At the front of a food cart's drive bogie something must shield the motors and their leads from dropped cutlery and hold the sensor that reads magnets in the lane; 1,500 a year. Measured from the bogie's swivel axis and the lane, two motor mounts have inner faces at y ±86 with clearance holes for M3 screws at x 36.5, heights 13 and 30 mm, reachable only from outside; a motor lead loops forward to x 70, 30 mm above the lane, and the sensor, 21 mm deep, 24 wide and 15 high with two M3 threads 14 mm apart, looks down at y -65. The bogie swings 30° either way under a cover at 39 mm, and a rail 78 mm wide and 10 mm high runs beneath, in bends down to 300 mm radius.

A strip bent to a hoop reaches both mounts and gives the sensor a face to sit on, with no die to pay for. It is 2 mm steel, laser cut, bent twice and zinc plated.

The legs lie against the mounts. Clinch nuts pressed into them take screws from outside, where a driver can reach. The front face stands at x 79, which leaves about 7 mm before the lead.

The top edge is at 36.5 mm, 2.5 mm under the cover, and the lower edge 3 mm off the lane. A notch 104 mm wide and 12 mm high passes the rail with 2 mm above and about 1 mm beside it in the tightest bend, where the rail's edge comes 51 mm off centre. The sensor is screwed on beside the notch, 13 mm up.

The front face rises to 36.5 mm, level with the legs, because the lead runs 28 to 32 mm up behind it. A face that stopped 22 mm above the lane would leave an open gap of 17 mm under the cover, where a fork can catch the lead. Each leg also has a window and a slot. The nuts' holes are drilled to 4.2 mm after cutting.

The part in CadQuery (millimetres):

```python
"""Front guard."""

import cadquery as cq

SKIRT_LOW = 39
CLINCH_D = 4.2
MOUNT_IN = 86
GUARD_X, GUARD_LOW, GUARD_GAP = 79, 3, 2.5
GUARD_T, GUARD_FROM, GUARD_SCREW_X, GUARD_SCREW_Z, RAIL_NOTCH = 2, 29.5, 36.5, (13, 30), (104, 12)  # clears a rail of 78 x 10 in bends of 300 radius
READER_Y = -65
READER_Z = 13
READER_PITCH = 14
BOTH, FAR = (1, -1), 400


def block(x, y, height, radius):
    """A block from GUARD_FROM to x, y to either side, with its front corners rounded."""
    return (
        cq.Workplane("XY", origin=(GUARD_FROM, 0, GUARD_LOW))
        .box(x - GUARD_FROM, 2 * y, height, centered=(False, True, False))
        .edges("|Z and >X")
        .fillet(radius)
    )


t = GUARD_T
top = SKIRT_LOW - GUARD_GAP
hoop = block(GUARD_X, MOUNT_IN, top - GUARD_LOW, 2 * t).cut(
    block(GUARD_X - t, MOUNT_IN - t, top - GUARD_LOW, t)
)

side = (
    cq.Workplane("XZ")
    .polyline([(53, 6), (70, 6), (70, 21), (63, 28), (53, 23)])
    .close()
    .pushPoints([(58, top - 4)])
    .slot2D(12, 3.5)
    .pushPoints([(GUARD_SCREW_X, z) for z in GUARD_SCREW_Z])
    .circle(CLINCH_D / 2)
    .extrude(FAR, both=True)
)

notch = (
    cq.Workplane("YZ")
    .rect(RAIL_NOTCH[0], 2 * RAIL_NOTCH[1])
    .extrude(FAR)
    .edges("|X")
    .fillet(3)
)

reader_holes = (
    cq.Workplane("YZ")
    .pushPoints([(READER_Y + s * READER_PITCH / 2, READER_Z) for s in BOTH])
    .circle(1.7)
    .extrude(FAR)
)

result = hoop.cut(side).cut(notch).cut(reader_holes)
```
